- Curved wall of the guard round a robot's welding-wire spool; it keeps hands and sleeves off the turning spool.
- It is bonded to the rim of a clear polycarbonate plate: radius 168 mm, 3 mm thick, running through 260°.
- Datum: the plate's rear face.
- The spool is 270 mm across and lies from 15 to 105 mm ahead of the datum. It is changed by drawing it straight off forward.
- The wire must stay visible from the side.
- Light knocks, spatter and dust; no steady load.
- Yearly need: 300.

A wall that can be seen through and bonds well to the plate is best made of the same clear polycarbonate. It is a plain strip, so it is cut from 2 mm sheet and bent warm in rolls; a moulding would need a large tool for a simple shape.

The inside radius is 168 mm, to sit on the plate's rim. Through 260° the strip is 169 × 4.54 = 767 mm long at mid-thickness. The curve strains its faces by only 2 / (2 × 169) = 0.6 %, so a strip bent cold would spring back and pull on the bond. Bent warm, it keeps its shape.

It is 104 mm wide and starts flush with the plate's rear face, so it ends 1 mm short of the spool's front. Nearly the spool's whole width is covered, yet the spool still draws off forward, with 33 mm of room to the band.

The model, in build123d:

```python
"""Guard band."""

import math
from build123d import *

Z = Vector(0, 0, 1)
GUARD_R, GUARD_W, GUARD_T, GUARD_ANGLES = 168, 104, 2, (58, 318)


def polar(radius, angle, centre=(0, 0)):
    return centre[0] + radius * math.cos(math.radians(angle)), centre[1] + radius * math.sin(math.radians(angle))


def sector(radii, angles, centre=(0, 0), r=0):
    with BuildSketch() as ring:
        with BuildLine():
            for radius in radii:
                CenterArc(centre, radius, angles[0], angles[1] - angles[0])
            for angle in angles:
                Line(*[polar(radius, angle, centre) for radius in radii])
        make_face()
        if r:
            fillet(ring.vertices(), r)
    return ring.sketch.face()


with BuildPart() as band:
    extrude(sector((GUARD_R, GUARD_R + GUARD_T), GUARD_ANGLES), amount=GUARD_W, dir=Z)

result = band.part
```
